The front axle of a light vehicle hangs on two long beams that stick out ahead of a cross rail. Side forces at the wheels try to swing them. Design the brace between the left beam and the rail. Ten a year.

Datum: x forward from the cross rail's middle, y left from the vehicle's middle, z up from the rail's top face.
- The cross rail is 30 mm wide, with an M6 nut slot along the middle of its top.
- The beam lies on the rail. Its outer face is at y = 60, it is 30 mm high, and it has an M6 nut slot at z = 15.
- Side load: 100 N on the beam at x = 417.
- An electrical box covers the area at z = 30 from x = 22 forward. Stay below it.
- Sand and sun. Fitted with hand tools.

The side load turns the beam about the rail with 100 x 0.417 = 42 N m. The brace has to join a horizontal face to a vertical one and stay under 30 mm, so I fold one piece of 4 mm 5052 sheet, an alloy that bends well.

The upright flange is 27 mm high and runs 112 mm along the beam. The foot tapers out along the rail to y = 189. The triangle between them carries the moment in the plane of the sheet, where it is stiff.

Three M6 holes in each leg spread the screws. The outer two are 80 mm apart on the beam, so 42 / 0.08 = 520 N each, and 90 mm apart on the rail.

The upright's holes end less than 4 mm from the bend. They would pull out of shape if cut first, so they are drilled after folding.

The part in CadQuery (millimetres):

```python
"""Spine gusset left. It lies on the cross rail, z = 0, and is folded up against the outer side of the left beam, the spine. The rail's middle is at x = 1015 here."""

import cadquery as cq

HALF = 15
FRONT_X = 1015
SPINE_Y = 45
JOINER = 4
GUSSET_BOLTS_X = (1020, 1060, 1100)
GUSSET_BOLTS_Y = (85, 130, 175)
CLEAR = {3: 3.4, 4: 4.5, 5: 5.5, 6: 6.6, 8: 9, 10: 11, 12: 12.5}  # holes for screws

side, back, front, far = SPINE_Y + HALF, FRONT_X - HALF + 2, GUSSET_BOLTS_X[-1] + 14, GUSSET_BOLTS_Y[-1] + 14
middle = (back + front) / 2

# The bent strip along the spine
flange = (
    cq.Workplane("YZ", origin=(back, 0, 0))
    .polyline([
        (side, 27),
        (side, 0),
        (side + 14, 0),
        (side + 14, JOINER),
        (side + JOINER, JOINER),
        (side + JOINER, 27),
    ])
    .close()
    .extrude(front - back)
    .edges(cq.selectors.NearestToPointSelector((middle, side + JOINER, JOINER)))
    .fillet(JOINER)
    .edges(cq.selectors.NearestToPointSelector((middle, side, 0)))
    .fillet(2 * JOINER)
)

# The flat plate on the rail
plate = (
    cq.Workplane("XY")
    .polyline([(back, side + 14), (front, side + 14), (FRONT_X + HALF, far), (back, far)])
    .close()
    .extrude(JOINER)
    .edges(cq.selectors.NearestToPointSelector((FRONT_X + HALF, far, JOINER / 2)))
    .fillet(6)
    .edges(cq.selectors.NearestToPointSelector((back, far, JOINER / 2)))
    .fillet(4)
)

rail_holes = (
    cq.Workplane("XY")
    .pushPoints([(FRONT_X, y) for y in GUSSET_BOLTS_Y])
    .circle(CLEAR[6] / 2)
    .extrude(JOINER)
)
spine_holes = (
    cq.Workplane("XZ", origin=(0, side + JOINER, 0))
    .pushPoints([(x, HALF) for x in GUSSET_BOLTS_X])
    .circle(CLEAR[6] / 2)
    .extrude(JOINER)
)

result = flange.union(plate).cut(rail_holes).cut(spine_holes)
```
